Inner half of a robot's shoulder gearbox. One stands on the right, one on the left, turned half round; 2,000 a year. Seen from outside: output shaft at x 0, y 0, joint face z 0, inward negative.

- Output bearing: cup 140 mm, back at z -25, fitted from inside.
- Slow shaft: 52 mm sleeve at (59, -138).
- Fast shaft: 40 x 12 bearing at (119, -198), from z -26 inward.
- Motor at (110, -260): face z -50, 110 mm pilot, four M8 on 130 mm.
- Platform face z -45: six M12, 42 mm apart, and two 8 mm dowels 266 mm apart, at y -398.
- Left only: bearing support at z -53, six M8 on 208 mm.
- Right only: buffer posts at (176, -137) and (-157, -151), 44 mm collar, M16x1.5 stud, 400 N m each.
- Cables need a dry 50 mm way at (-110, -270).
- Gearcase, the outer half, on the joint face: fourteen M10, and two 8 mm dowels 521 mm apart.
- Also on the joint face: M6 for the cover at (-196, -238); right only, M6 for a cable clip at (-60, -224); left only, three M3 for the brake release board.

The gears run in oil. Output torque peaks at 1,600 N m.

Left and right differ mainly in the bearing support and the buffer posts. I give every housing both sets of seats, so one pattern and one machining program make all 2,000.

It is sand-cast in A356 and aged to T6, which keeps two large housings light. The gears lie in a trough 35 mm deep with an 8 mm floor, and bosses stand out behind it for bearing, sleeve and motor. A second room beside the trough stays dry and takes the cables through its 50 mm hole.

Aluminium grows more than a steel cup when the oil warms, so the main seat is bored 0.07 mm under 140 to keep its grip. The joint face and the fast shaft's seat are machined in one set-up.

The foot is 30 mm thick under the M12 heads. Each buffer post's collar sinks into a 44 mm recess, so the casting takes the blow's shear there and not through the stud. A boss inside the trough backs the front one.

The model, in FreeCAD:

```python
"""Shoulder housing."""

import FreeCAD as App
import Part
from FreeCAD import Vector
from math import acos, atan2, cos, degrees, dist, radians, sin, tan

STOCK = 3  # on the machined faces of castings
DRAFT = 2
EDGE = 0.5  # lead-in on bores and shoulders
SLEEVE_WALL = 2.5
MARK_D = 3
MARK_DEPTH = 1.5
PITCH = {3: 0.5, 4: 0.7, 5: 0.8, 6: 1, 8: 1.25, 10: 1.5, 12: 1.75, 16: 1.5, 20: 2.5}  # M16 is fine, for the buffer posts' studs
CLEAR = {3: 3.4, 4: 4.5, 5: 5.5, 6: 6.6, 8: 9, 10: 11, 12: 13.5, 20: 22}  # ISO 273


def sliding(d):
    """The seat of a standing outer ring that must float or be shimmed, H6."""
    return round(d + 0.01, 2)


def sleeved(d):
    """The bore that takes a bearing in its eccentric sleeve."""
    return d + 2 * SLEEVE_WALL


SLOW, MIDDLE, FAST = (2.5, 103, 17), (1.5, 96, 18), (1.25, 82, 17)  # module, wheel, pinion
FAST_Z = (-20, -6)
MOTOR_X, TRAIN_SLANT = 282, 23
MAIN_CUP_Z = (-25, 37)
MAIN_BORE = 140
MAIN_SEAT = MAIN_BORE - 0.07  # R7 in aluminium, which must still grip when warm
MAIN_BOSS_D, MAIN_BOSS_Z, MAIN_LIP_D = 164, (-65, 77), 128
SLOW_SEAT_Z, FAST_SEAT_Z = (-31, 29), (-26, 29)  # shoulders of the two pinion shafts
FAST_ROOM = 111  # milled round the fast wheel
SLOW_THROW = 0.06
SLOW_CAP = (72, 6)
SLOW_CAP_Z = (-53, 51)
SLOW_PCD = 62
GEAR_ROOM, TROUGH_FLOOR, TROUGH_BACK, PAD_Z = (138, 73), -35, -43, -45  # radii at the output shaft and at the motor
CASE_BOLTS = (152, 87)
MOTOR_FACE, MOTOR_PILOT, MOTOR_PCD = -50, 110, 130  # IEC 60072 flange FF130
INPUT_SEAL = (25, 40, 7)
INPUT_WAY = 25.6
FOOT_L, FOOT_BOTTOM, FOOT_BOLT_DROP = 304, -423, 398
FOOT_BOLTS, FOOT_DOWELS = [-105, -63, -21, 21, 63, 105], [-133, 133]
SUPPORT_PCD = 208
SUPPORT_Z = SLOW_CAP_Z[0]
CABLE_WAY = (-110, -270)
BUFFERS = [(176, -137), (-157, -151)]
BUFFER_Z = -35
BUFFER_COLLAR = (44, 10)
BUFFER_STUD = (16, 21)
CLIP_REACH = 29
SHOULDER_CLIP_R = 230
COVER_R = 183
COVER_CORNER = 110
COVER_SCREWS = [(136, -94), (-196, -238)]
BUTTON_SLOT = (-68, -234)
BUTTON_SLANT = -52
BUTTON_HOLES = [(-62, -4), (0, -7), (62, -4)]

UP = Vector(0, 0, 1)
XY = App.Placement()


def polar(r, angle, about=(0, 0)):
    return about[0] + r * cos(radians(angle)), about[1] + r * sin(radians(angle))


def ring(pcd, count, first=0, about=(0, 0)):
    return [polar(pcd / 2, first + 360 * k / count, about) for k in range(count)]


def centres(stage):
    return stage[0] * (stage[1] + stage[2]) / 2


def meeting(a, ra, b, rb):
    """The point at ra from a and rb from b, left of the line from a to b."""
    d = dist(a, b)
    return polar(ra, degrees(atan2(b[1] - a[1], b[0] - a[0]) + acos((ra * ra + d * d - rb * rb) / (2 * ra * d))), a)


def outline(points, z=0):
    """A polygon; a third number rounds that corner."""
    corners = []
    for before, here, after in zip(points[-1:] + points, points, points[1:] + points[:1]):
        at = Vector(here[0], here[1], z)
        r = here[2] if len(here) > 2 else 0
        if r:
            a = (Vector(before[0], before[1], z) - at).normalize()
            b = (Vector(after[0], after[1], z) - at).normalize()
            half = a.getAngle(b) / 2
            inward = (a + b).normalize()
            corners.append((at + a * (r / tan(half)), at + inward * (r / sin(half) - r), at + b * (r / tan(half))))
        else:
            corners.append((at,))
    edges = []
    for here, after in zip(corners, corners[1:] + corners[:1]):
        if len(here) == 3:
            edges.append(Part.Arc(*here).toShape())
        edges.append(Part.LineSegment(here[-1], after[0]).toShape())
    return Part.Wire(edges)


def inset(points, by):
    """The corners of a rounded convex polygon, listed anticlockwise, drawn in all round."""
    moved = []
    for before, here, after in zip(points[-1:] + points, points, points[1:] + points[:1]):
        a = Vector(before[1] - here[1], here[0] - before[0], 0).normalize()
        b = Vector(here[1] - after[1], after[0] - here[0], 0).normalize()
        shift = (a + b) * (by / (1 + a.dot(b)))
        moved.append((here[0] + shift.x, here[1] + shift.y, here[2] - by))
    return moved


def oblong(x0, x1, y0, y1, r=0, z=0):
    return outline([(x0, y0, r), (x1, y0, r), (x1, y1, r), (x0, y1, r)], z)


def hull(circles, z):
    """A band drawn tight round circles (x, y, r), which are listed anticlockwise."""
    pairs = list(zip(circles, circles[1:] + circles[:1]))
    normals = [degrees(atan2(b[1] - a[1], b[0] - a[0]) - acos((a[2] - b[2]) / dist(a[:2], b[:2]))) for a, b in pairs]
    edges = []
    for (a, b), before, after in zip(pairs, normals[-1:] + normals, normals):
        start, middle, end = [Vector(*polar(a[2], angle, a), z) for angle in (before, before + (after - before) % 360 / 2, after)]
        edges.append(Part.Arc(start, middle, end).toShape())
        edges.append(Part.LineSegment(end, Vector(*polar(b[2], after, b), z)).toShape())
    return Part.Wire(edges)


def egg(radii, z, grow=0):
    """The outline round a gear train."""
    return hull([(0, 0, radii[0] + grow), (MOTOR_X, 0, radii[1] + grow)], z)


def turned(points):
    """A round piece from (diameter, z) or (diameter, z, radius)."""
    section = outline([(p[0] / 2, *p[1:]) for p in points])
    section.rotate(Vector(0, 0, 0), Vector(1, 0, 0), 90)
    return Part.Face(section).revolve(Vector(0, 0, 0), UP, 360)


def stud(points, body, frame):
    """A round feature at each point of the frame."""
    return [body.translated(frame.multVec(Vector(*p, 0))) for p in points]


def boss(points, d, foot, top, frame=XY, draft=DRAFT, blend=4):
    """A cast boss, d across at its top, drafted, and blended into the wall at its foot."""
    way = 1 if top > foot else -1
    wide, sunk = d + 2 * abs(top - foot) * tan(radians(draft)), foot - way * 0.4
    blend = min(blend, abs(top - foot) - 0.5)
    return stud(points, turned([(0, top), (d, top), (wide, sunk, blend), (wide + 2.2 * blend, sunk), (wide + 2.2 * blend, foot - way), (0, foot - way)]), frame)


def bore(points, face, *steps, frame=XY, lead=0):
    """Stepped holes from the face: each step is (diameter, where it ends)."""
    way, d = (1 if steps[0][1] > face else -1), steps[0][0]
    rows = [(0, face), (d + 2 * lead, face)] + [(d, face + way * lead)] * bool(lead)
    for (d, z), following in zip(steps, [s[0] for s in steps[1:]] + [0]):
        rows += [(d, z), (following, z)]
    return stud(points, turned(rows), frame)


def blind(points, face, d, end, drill, beyond, frame):
    way = 1 if end > face else -1
    floor = end + way * beyond
    return stud(points, turned([(0, face), (d, face), (d, end), (drill, end), (drill, floor), (0, floor + way * drill / 2 * tan(radians(20)))]), frame)


def tapped(points, face, d, end, frame=XY):
    """Blind threads, drilled three pitches deeper."""
    return blind(points, face, d, end, d - PITCH[d], 3 * PITCH[d], frame)


def reamed(points, face, d, end, frame=XY):
    """Blind H7 holes."""
    return blind(points, face, d, end, d - 0.2, 1.5, frame)


def skim(points, d, face, way, frame=XY):
    """Takes the stock off a round pad."""
    return bore(points, face + way * (STOCK + 2), (d, face), frame=frame)


ORIGIN = [(0, 0)]
SLOW_AT, MOTOR_AT = (centres(SLOW), 0), (MOTOR_X, 0)
FAST_AT = meeting(SLOW_AT, centres(MIDDLE), MOTOR_AT, centres(FAST))
SLOW_BORE = [(SLOW_AT[0], -SLOW_THROW)]
SLOW_SCREWS = ring(SLOW_PCD, 6, 30, SLOW_BORE[0])
MOTOR_CLOCK = 15  # keeps the motor's screws clear of the fast shaft
TRAIN = App.Placement(Vector(0, 0, 0), App.Rotation(UP, TRAIN_SLANT - 90))  # the gear train in a shoulder housing, seen from outside
CORNER = polar(MOTOR_X, TRAIN_SLANT - 90)
WAY_ANGLE = degrees(atan2(*CABLE_WAY[::-1]))
CLIP_POST = polar(CLIP_REACH, WAY_ANGLE + 90, polar(SHOULDER_CLIP_R, WAY_ANGLE))
BUTTON_SCREWS = [polar(y, BUTTON_SLANT + 90, polar(x, BUTTON_SLANT, BUTTON_SLOT)) for x, y in BUTTON_HOLES]
SYNC_MARK = Vector(0, 179.5, -25)


def rim_screws(radii):
    """Fourteen screws round a gear train."""
    normal = degrees(acos((radii[0] - radii[1]) / MOTOR_X))
    side = [polar(radii[0], a) for a in (163, 131, 98)] + [polar(s, normal - 90, polar(radii[0], normal)) for s in (45, 145, 245)] + [polar(radii[1], 30, MOTOR_AT)]
    return side + [(x, -y) for x, y in side]


def rim_dowels(radii):
    return [(-radii[0], 0), (MOTOR_X + radii[1], 0)]


def gear_trough():
    """The oil room under a joint face, less the seats that stand in it."""
    room = Part.makeLoft([egg(GEAR_ROOM, STOCK + 1), egg(GEAR_ROOM, TROUGH_FLOOR, -1.5)], True, True)
    room = room.makeFillet(4, [e for e in room.Edges if e.CenterOfMass.z < TROUGH_FLOOR + 0.1])
    room = room.cut(boss(ORIGIN, SUPPORT_PCD + 16, TROUGH_FLOOR, -26))
    room = room.cut(boss(ORIGIN, 160, -26, MAIN_CUP_Z[0] + 5))
    room = room.cut(boss([SLOW_AT], SLOW_CAP[0], TROUGH_FLOOR, SLOW_SEAT_Z[0]))
    low, high = TROUGH_FLOOR - 1, FAST_SEAT_Z[0]
    slope = (high - low) * tan(radians(40))
    step = Part.makePolygon([Vector(192, -150, low), Vector(400, -150, low), Vector(400, -150, high), Vector(192 + slope, -150, high), Vector(192, -150, low)])
    return room.cut(Part.Face(step).extrude(Vector(0, 300, 0)))


def trough_bosses(frame):
    """What stands on the motor's side of a gear trough."""
    return [boss(ORIGIN, MAIN_BOSS_D, TROUGH_BACK, MAIN_BOSS_Z[0] - STOCK, frame, blend=2),
            boss([SLOW_AT], SLOW_CAP[0] + 4, TROUGH_BACK, SLOW_CAP_Z[0] - STOCK, frame, blend=2),
            boss([MOTOR_AT], 152, TROUGH_BACK, MOTOR_FACE - STOCK, frame)]


def machine_trough(frame, bolts):
    return [skim(ORIGIN, MAIN_BOSS_D + 10, MAIN_BOSS_Z[0], -1, frame),
            bore(ORIGIN, MAIN_BOSS_Z[0], (MAIN_SEAT, MAIN_CUP_Z[0]), (MAIN_LIP_D, -15), frame=frame, lead=1),
            skim([MOTOR_AT], 162, MOTOR_FACE, -1, frame),
            bore([MOTOR_AT], MOTOR_FACE, (MOTOR_PILOT, MOTOR_FACE + 4), frame=frame, lead=EDGE),
            bore([MOTOR_AT], MOTOR_FACE + 4, (INPUT_SEAL[1], MOTOR_FACE + 4 + INPUT_SEAL[2]), (INPUT_WAY, -22), frame=frame, lead=EDGE),
            tapped(ring(MOTOR_PCD, 4, MOTOR_CLOCK, MOTOR_AT), MOTOR_FACE, 8, MOTOR_FACE + 15, frame),
            skim([SLOW_AT], SLOW_CAP[0] + 8, SLOW_CAP_Z[0], -1, frame),
            bore(SLOW_BORE, SLOW_CAP_Z[0], (sleeved(47), SLOW_SEAT_Z[0] + 1), frame=frame, lead=1),
            tapped(SLOW_SCREWS, SLOW_CAP_Z[0], 5, SLOW_CAP_Z[0] + 12, frame),
            bore([FAST_AT], FAST_SEAT_Z[0], (sliding(40), FAST_SEAT_Z[0] - 12), (34, FAST_SEAT_Z[0] - 14), frame=frame, lead=EDGE),
            bore([FAST_AT], 0, (FAST_ROOM, FAST_Z[0] - 3), frame=frame),
            tapped(rim_screws(bolts), 0, 10, -22.5, frame),
            reamed(rim_dowels(bolts), 0, 8, -11, frame)]


def shoulder_outline(top, corner, z):
    return hull([(0, 0, top), (-CORNER[0], CORNER[1], corner), (*CORNER, corner)], z)


def dry_side():
    """The room for the cables, beside the gear trough."""
    points = [(-126, -178, 10), (-176, -178, 10), (-182, -305, 30), (-135, -350, 30), (0, -350, 6)]
    top, depth = STOCK + 1, STOCK - TROUGH_FLOOR - 1
    return Part.makeLoft([outline(points, top), outline(inset(points, depth * tan(radians(3))), top - depth)], True, True)


def shoulder_housing_casting():
    """Seen from outside, y up. The left and the right one are the same piece."""
    room = gear_trough().rotated(Vector(0, 0, 0), UP, TRAIN_SLANT - 90)
    room = room.cut(boss(BUFFERS[:1], BUFFER_COLLAR[0] + 6, TROUGH_FLOOR, -8, draft=8, blend=1))  # backs the front post's seat
    housing = Part.makeLoft([shoulder_outline(COVER_R - g, COVER_CORNER - g, z) for g, z in ((1, STOCK), (5, TROUGH_BACK))], True, True)
    housing = housing.makeFillet(10, [e for e in housing.Edges if e.CenterOfMass.z < TROUGH_BACK + 0.1])
    foot = Part.makeLoft([oblong(g - FOOT_L / 2, FOOT_L / 2 - g, FOOT_BOTTOM + g, -345 - g, 8, z) for g, z in ((0, STOCK), (1.5, PAD_Z - STOCK))], True, True)
    housing = housing.fuse(foot).removeSplitter()
    for bosses in [boss(ORIGIN, SUPPORT_PCD + 19, TROUGH_BACK, SUPPORT_Z - STOCK, blend=2)] + trough_bosses(TRAIN):
        housing = housing.fuse(bosses).removeSplitter()
    housing = housing.cut(room)
    return housing.cut(dry_side())  # the dry side, for the cables


housing = shoulder_housing_casting()
cuts = [skim([(0, -120)], 720, 0, 1)]
cuts += machine_trough(TRAIN, CASE_BOLTS)
cuts += [
    [Part.makeBox(340, -343 - (FOOT_BOTTOM - 5), STOCK + 1, Vector(-170, FOOT_BOTTOM - 5, PAD_Z - STOCK - 1))],
    [turned([(172, SUPPORT_Z - STOCK - 1), (SUPPORT_PCD + 23, SUPPORT_Z - STOCK - 1), (SUPPORT_PCD + 23, SUPPORT_Z), (172, SUPPORT_Z)])],
    bore([(x, -FOOT_BOLT_DROP) for x in FOOT_BOLTS], 0, (26, -15), (CLEAR[12], PAD_Z)),
    bore([(x, -FOOT_BOLT_DROP) for x in FOOT_DOWELS], PAD_Z, (8, 0)),
    tapped(ring(SUPPORT_PCD, 6, 30), SUPPORT_Z, 8, SUPPORT_Z + 19),
    bore(BUFFERS, TROUGH_BACK - 1, (BUFFER_COLLAR[0], BUFFER_Z)),
    tapped(BUFFERS, BUFFER_Z, BUFFER_STUD[0], BUFFER_Z + BUFFER_STUD[1] + 2.5),
    bore([CABLE_WAY], -30, (50, TROUGH_BACK - 1)),
    tapped([COVER_SCREWS[1], CLIP_POST], 0, 6, -12),
    tapped(BUTTON_SCREWS, 0, 3, -8),
    [Part.makeCylinder(MARK_D / 2, MARK_DEPTH + 1, SYNC_MARK - Vector(0, MARK_DEPTH, 0), Vector(0, 1, 0))],
]
for tools in cuts:
    housing = housing.cut(tools)

result = housing.removeSplitter()
Part.show(result)
```
